- Leads and covers a cable bundle, 38 x 27, from a robot's turret to its upper arm.
- Datum: the turret's turning axis, heights from the robot's foot; x forward, y to the side.
- The turret's top is at z 345, 386 across, with M6 threads at x -108, y 87 and at x -62, y 161.
- The bundle comes out over the turret's top near x 0, y 50, heading sideways, from under a cover that reaches to y 47.
- It must enter the upper arm's hub, which turns about x 150, z 565. The hub's end face is at y 240, with an opening of 82.
- Outward of the hub there is free space to 375 from the turret's axis. There the turret swings past a crate that reaches up to z 580.
- Load: the cables' weight while the turret swings at 160 degrees a second.
- Coolant splashes from above. 25 a year.

The bundle has to cross the turret's top, turn upward and end at the hub's opening. That calls for a hollow, bent shape with open undersides, which sand casting in A356 gives in one piece with 5 mm walls.

A flat deck at z 386 covers the crossing and leaves 36 mm of height for the 27 mm bundle. From its edge a channel 60 deep climbs at about 48 degrees to a round end, opened 78 wide toward the hub. It stops 4 mm short of the hub's face, so the upper arm turns freely and the cables only twist there. The round end's outer corner swings at 372 from the turret's axis and passes the crate by only 3 mm, so it can't grow outward.

The deck's skirt drops to z 300, past the turret's upper edge, so splashes run off outside. Inside, it is cleared to 398 across, 6 mm from the turret's top edge. The deck has no holes but those of its two screws, whose heads cover them: even one open 8 mm hole would let coolant in.

With only cables to carry, two M6 screws through bosses are enough. Their heads are sunk 8 mm.

CAD program (FreeCAD, mm):

```python
"""Cable arm."""

import math
import FreeCAD as App
import Part
from FreeCAD import Vector

CLEAR = {3: 3.4, 4: 4.5, 5: 5.5, 6: 6.6, 8: 9, 10: 11, 12: 13.5, 16: 17.5, 20: 22}
SINK = {4: 8, 5: 10, 6: 11, 8: 15, 10: 18, 12: 20, 16: 26, 20: 33}  # DIN 974 counterbores
TURRET_TOP = 345
DECK_BOLTS = [(-108, 87), (-62, 161)]
CABLE_ARM_Y, CABLE_WALL, DECK_Z, DECK_SKIRT = (244, 304), 5, 386, 300
CABLE_END, CABLE_END_D = (164, 562), 88
CABLE_ARM = [(-40, DECK_SKIRT), (-6, DECK_SKIRT, 12), (236, 569, 46), (164, 633, 46), (-40, 406, 12)]
CABLE_ARM_BACK = [*CABLE_ARM[:3], (143, 652, 46), (-40, 448, 12)]  # its top rises toward the upper arm
CABLE_DECK, DECK_STEP = [(24, 50), (24, 270), (-36, 300), (-64, 294), (-122, 263, 8), (-132, 50)], (-40, 191, 6)  # it steps down beyond this corner
CABLE_LUG, CABLE_LUG_Y = [(84, 560), (138, 620), (103, 644, 4), (82, 720, 3), (47, 699, 3)], (266, 276)
CABLE_LEDGE, LEDGE_Y = [(-60, DECK_Z - DECK_STEP[2]), (-56, DECK_Z - DECK_STEP[2]), (25, 470), (-20, 511), (-60, 511)], 282  # a strip along its outer edge is sunk


def point(axis, u, v, w):
    """(u, v) across an axis and w along it: (x, z) across Y, (x, y) across Z."""
    return Vector(u, w, v) if axis == "Y" else Vector(u, v, w)


def way(axis):
    return point(axis, 0, 0, 1)


def outline(axis, w, corners):
    """A closed wire through (u, v) or (u, v, corner radius), at w along the axis."""
    spots, runs = [Vector(c[0], c[1], 0) for c in corners], []
    for k, c in enumerate(corners):
        p = spots[k]
        a = (spots[k - 1] - p).normalize()
        b = (spots[(k + 1) % len(spots)] - p).normalize()
        half, r = a.getAngle(b) / 2, c[2] if len(c) > 2 else 0
        if r:
            middle = (a + b).normalize()
            run = [p + a * (r / math.tan(half)), p + middle * (r / math.sin(half) - r), p + b * (r / math.tan(half))]
        else:
            run = [p]
        runs.append([point(axis, q.x, q.y, w) for q in run])
    edges = []
    for run, after in zip(runs, runs[1:] + runs[:1]):
        if len(run) > 1:
            edges.append(Part.Arc(*run).toShape())
        if (run[-1] - after[0]).Length > 1e-6:
            edges.append(Part.makeLine(run[-1], after[0]))
    return Part.Wire(edges)


def inset(corners, by):
    """The outline moved inward, with its corner radii following."""
    spots = [Vector(c[0], c[1], 0) for c in corners]
    turn = math.copysign(1, sum(a.cross(b).z for a, b in zip(spots, spots[1:] + spots[:1])))
    out = []
    for k, c in enumerate(corners):
        a = (spots[k] - spots[k - 1]).normalize()
        b = (spots[(k + 1) % len(spots)] - spots[k]).normalize()
        m, n = Vector(-a.y, a.x, 0) * turn, Vector(-b.y, b.x, 0) * turn
        p = spots[k] + (m + n) * (by / (1 + m.dot(n)))
        out.append((p.x, p.y, max(c[2] - by * math.copysign(1, a.cross(b).z * turn), 0) if len(c) > 2 and c[2] else 0))
    return out


def prism(axis, span, corners):
    """An outline, extruded from one place along an axis to another."""
    return Part.Face(outline(axis, span[0], corners)).extrude(way(axis) * (span[1] - span[0]))


def slab(x, y, z):
    return Part.makeBox(x[1] - x[0], y[1] - y[0], z[1] - z[0], Vector(x[0], y[0], z[0]))


def rod(axis, span, d, at=(0, 0)):
    return Part.makeCylinder(d / 2, span[1] - span[0], point(axis, *at, span[0]), way(axis))


def cable_arm_body(wall):
    """The slanted arm and its deck as one solid, or with a wall the room inside them."""
    (far, near), (step_x, step_y, drop) = CABLE_ARM_Y, DECK_STEP
    arm = Part.makeLoft([outline("Y", y, inset(shape, wall)) for y, shape in ((far, CABLE_ARM_BACK), (near, CABLE_ARM))], True, True)
    if wall:
        arm = arm.common(slab((-200, 300), (far + wall, near - wall), (200, 800)))
    else:
        arm = arm.makeFillet(3, [e for e in arm.Edges if abs(e.CenterOfMass.y - near) < 1e-3])
    arm = arm.cut(prism("Y", (LEDGE_Y - wall, near), inset(CABLE_LEDGE, -wall)))
    deck = prism("Z", (DECK_SKIRT, DECK_Z - wall), inset(CABLE_DECK, wall))
    deck = deck.cut(slab((-200, step_x + wall), (step_y - wall, near), (DECK_Z - drop - wall, DECK_Z)))
    return arm.fuse(deck).removeSplitter()


def cable_arm_casting():
    part = cable_arm_body(0)
    part = part.fuse(prism("Y", CABLE_LUG_Y, CABLE_LUG)).removeSplitter()
    # the harness runs under the deck and up the arm
    part = part.cut(cable_arm_body(CABLE_WALL))
    part = part.cut(rod("Y", (CABLE_ARM_Y[0], CABLE_ARM_Y[1] - CABLE_WALL), CABLE_END_D - 2 * CABLE_WALL, CABLE_END))
    part = part.cut(slab((-106, 19), (40, 60), (DECK_SKIRT, DECK_Z - CABLE_WALL)))
    part = part.cut(rod("Z", (DECK_SKIRT, TURRET_TOP + 1), 398))
    for at in DECK_BOLTS:
        part = part.fuse(rod("Z", (TURRET_TOP, DECK_Z - 1), 18, at))
    return part.removeSplitter()


def make_cable_arm():
    part = cable_arm_casting()
    for at in DECK_BOLTS:
        part = part.cut(rod("Z", (DECK_Z - 8, DECK_Z), SINK[6], at))
        part = part.cut(rod("Z", (TURRET_TOP, DECK_Z), CLEAR[6], at))
    return part


result = make_cable_arm()
Part.show(result)
```
